- Keeps the rear end of a push rod central in its tube while a ball screw drives it.
- Tube: hard-anodised aluminium, bore 31.75 mm.
- Datum: the ball nut's front shoulder. Behind it the nut is 24 mm across and 36 mm long; ahead of it an M20 × 1 nose, 12 mm long, screws into the rod, which is 25.4 mm outside.
- Stroke 260 mm in all, at 1.0 m/s.
- Side load about 120 N with the rod fully out.
- At the end of the stroke a buffer ring, 26 to 31 mm across, strikes this part's front face with up to 890 N.
- 15 a year. It can't be reached without taking the leg apart.

A ring ahead of the nut would lengthen the leg, so this one is a sleeve that reaches back over the nut. It is 34 mm long, of which 31 mm covers the nut with 0.1 mm of play. A 3 mm lip in front is trapped between the nut's shoulder and the rod's end, so it needs no fixing of its own. The lip still leaves 9 mm of nose for the rod.

Phosphor bronze runs well on the hard tube. The outside is 31.5 mm, which leaves 0.25 mm of play, and 120 N over 31.5 × 34 mm is only 0.1 MPa. The front face stands out beyond the rod and meets the buffer. The blow then shears the lip over π × 24 × 3 mm, about 4 MPa. Chamfers at both ends keep the edges from digging in.

The part in CadQuery (millimetres):

```python
"""Guide ring. Its origin lies in its front face, 3 mm ahead of the nut's shoulder; z points forward along the rod."""

import cadquery as cq

LEAD_IN = 0.4
NUT_D = 24
NUT_THREAD = 20
TUBE_D = 38.1
TUBE_WALL = 3.175
RING_L = 34
RING_LIP = 3

TUBE_BORE = TUBE_D - 2 * TUBE_WALL


def make_guide_ring():
    outside = TUBE_BORE - 0.25
    return (
        cq.Workplane("XY")
        .circle(outside / 2)
        .extrude(-RING_L)
        .edges("%CIRCLE")
        .chamfer(LEAD_IN)
        .faces("<Z")
        .workplane()
        .cboreHole(NUT_THREAD + 0.2, NUT_D + 0.1, RING_L - RING_LIP)
        .faces("<Z")
        .edges(cq.selectors.RadiusNthSelector(0))
        .chamfer(LEAD_IN)
    )


result = make_guide_ring()
```
